This part closes the top of an air pressure regulator and houses its setting spring. Heights are from the housing's rim, in mm.

- Housing: M35×1.5 female thread, down to −7.
- Slip ring: top at −7.9, 28 to 33.2 diameter. Press on it as the rim seats.
- Diaphragm plate: 21.2 diameter, rim at −7.2; stop it after 1 mm of lift.
- Spring: 16.6 outside.
- Nut: 17 mm hexagon, sliding between +12.4 and +25.9 without turning.
- Screw: 9.9 journal. Its 16 mm thrust washer pushes up at +28.4 with 525 N.
- Knob: 23.2 bore, open at +13.5 and with a 0.9 fillet in its top corner at +31.9. 36 pointed teeth, 2.3 long, hang from +31.9 at 21.1 to 23.2 diameter, and lift 3 mm to unlock.
- Panel nut: M30×1.5, passing over the knob.

Relieved air, damp and oily, must escape from the spring's room. 0 to 50 °C; 50,000 a year.

Two outside threads, a hexagonal bore and 36 teeth would be slow to machine. Moulded acetal gives them all from one tool, and the nut slides easily in it.

The 38.5 mm flange lands on the housing's rim just as the lower end reaches the slip ring, so the flange and not the fitter's arm sets the clamping height.

The hexagon is 17.24 mm across flats at the top and widens downward by 0.6° of draft. Its wall carries the spring's push: 525 N / 137 mm² = 3.8 MPa. Above it, a 3.5 mm roof takes the thrust washer.

Six ribs do two jobs. Their inner edges guide the spring, and their lower ends stop the diaphragm plate at −6.2 mm.

The locking teeth are pointed, so the knob finds its way down at any setting. They are 2.3 mm high, less than the 3 mm lift. A 2 mm vent opens in one of two flats on the panel thread.

CAD program (CadQuery, mm):

```python
"""Bonnet."""

import math

import cadquery as cq

DRAFT = 0.6
PANEL_THREAD = (30, 1.5)
BONNET_THREAD = (35, 1.5)
TOP = 26.5
LEDGE = 16
BONNET_END = 19.5
FLANGE_D = 38.5
FLANGE_T = 2.5
PANEL_TOP = 13
PANEL_FLATS = 27.6
RELIEF, CEILING, BONNET_TOP = 1.5, 28.4, 31.9
TEETH, TOOTH_W, TOOTH_POINT, SPLINE_H = 36, 0.8, 0.7, 2.4
NUT_AF = 17
JOURNAL_D = 9.9
SKIN = 1
DISC_T = 1.5
DISH = 0.8
BEAD_GLAND = 1.6
SLIP_T = 1
RELIEF_LIFT = 1
CLAMP, PLATE_STOP = LEDGE + BEAD_GLAND + SLIP_T - TOP, LEDGE + SKIN + DISC_T + DISH + RELIEF_LIFT - TOP


def profile(points):
    """A closed outline; a third number rounds that corner."""
    outline = [p[:2] for p in points]
    sketch = cq.Sketch().polygon(outline + outline[:1])
    for x, y, radius in (p for p in points if len(p) == 3):
        sketch = sketch.reset().vertices(cq.selectors.NearestToPointSelector((x, y, 0))).fillet(radius)
    return sketch.reset()


def locking_tooth(way):
    # Pointed, so that the knob finds its own way down at any setting
    half, tip = TOOTH_W / 2, SPLINE_H - 0.1
    outline = [(-half, 0), (half, 0), (half, way * (tip - TOOTH_POINT)), (0, way * tip), (-half, way * (tip - TOOTH_POINT))]
    return cq.Workplane("YZ").polyline(outline).close().extrude(0.65, both=True)


def bonnet_vent():
    # Lets relieved air out of the spring's room
    return cq.Workplane("ZX").workplane(offset=10).moveTo(7, 4).circle(1).extrude(6)


def drafted_ribs(radius, length, width, bottom, top):
    """Six ribs around the axis that widen upwards by the draft."""
    height = top - bottom
    growth = 2 * height * math.tan(math.radians(DRAFT))
    rib = (
        cq.Workplane("XY")
        .rect(length, width)
        .workplane(offset=height)
        .rect(length + growth, width + growth)
        .loft(ruled=True)
        .val()
    )
    return (
        cq.Workplane("XY", origin=(0, 0, bottom))
        .polarArray(radius, 30, 360, 6)
        .eachpoint(lambda loc: rib.moved(loc), useLocalCoordinates=True)
    )


thread, panel, hex_z = BONNET_THREAD[0] / 2, PANEL_THREAD[0] / 2, PANEL_TOP - 2.5
thread_z = BONNET_END - TOP + 0.5
body = profile([(14.2, CLAMP), (16.5, CLAMP), (16.5, thread_z - 0.6), (thread, thread_z), (thread, -RELIEF), (16.6, -RELIEF), (16.6, 0), (FLANGE_D / 2, 0), (FLANGE_D / 2, FLANGE_T, 0.5),
                (panel, FLANGE_T), (panel, PANEL_TOP - 0.9), (panel - 0.9, PANEL_TOP), (11.4, PANEL_TOP), (11.2, BONNET_TOP - SPLINE_H), (10.3, BONNET_TOP - SPLINE_H),
                (10.3, BONNET_TOP), (JOURNAL_D / 2 + 0.15, BONNET_TOP), (JOURNAL_D / 2 + 0.15, hex_z), (11.9, hex_z, 1), (12.1, 3, 2), (14.1, 0.5, 2)])
bonnet = cq.Workplane("XZ").placeSketch(body).revolve(360, (0, 0, 0), (0, 1, 0))

flats = (
    cq.Workplane("XY", origin=(0, 0, FLANGE_T))
    .pushPoints([(0, PANEL_FLATS / 2 + 2), (0, -PANEL_FLATS / 2 - 2)])
    .box(20, 4, PANEL_TOP, centered=(True, True, False))
)
bonnet = bonnet.cut(flats)

# Hexagonal bore for the nut
hex_top = NUT_AF / 2 + 0.12
hex_bottom = hex_top + (CEILING - hex_z) * math.tan(math.radians(DRAFT))
bore = (
    cq.Workplane("XY", origin=(0, 0, hex_z))
    .polygon(6, 2 * hex_bottom / math.cos(math.pi / 6))
    .workplane(offset=CEILING - hex_z)
    .polygon(6, 2 * hex_top / math.cos(math.pi / 6))
    .loft(ruled=True)
)
bonnet = bonnet.cut(bore)

# Ribs that guide the spring and stop the diaphragm's plate
bonnet = bonnet.union(drafted_ribs(12, 6, 2.2, PLATE_STOP, FLANGE_T))
bonnet = bonnet.union(drafted_ribs(11, 4.2, 2.4, FLANGE_T, hex_z))

# Locking splines, whose tips are bevelled to clear the knob's fillet
tooth = locking_tooth(1).val()
splines = (
    cq.Workplane("XY", origin=(0, 0, BONNET_TOP - SPLINE_H))
    .polarArray(10.5, 0, 360, TEETH)
    .eachpoint(lambda loc: tooth.moved(loc), useLocalCoordinates=True)
)
bevel = (
    cq.Workplane("XZ")
    .polyline([(10.6, BONNET_TOP), (11.3, BONNET_TOP), (11.3, BONNET_TOP - TOOTH_POINT)])
    .close()
    .revolve(360, (0, 0, 0), (0, 1, 0))
)
bonnet = bonnet.union(splines).cut(bevel)

result = bonnet.cut(bonnet_vent())
```
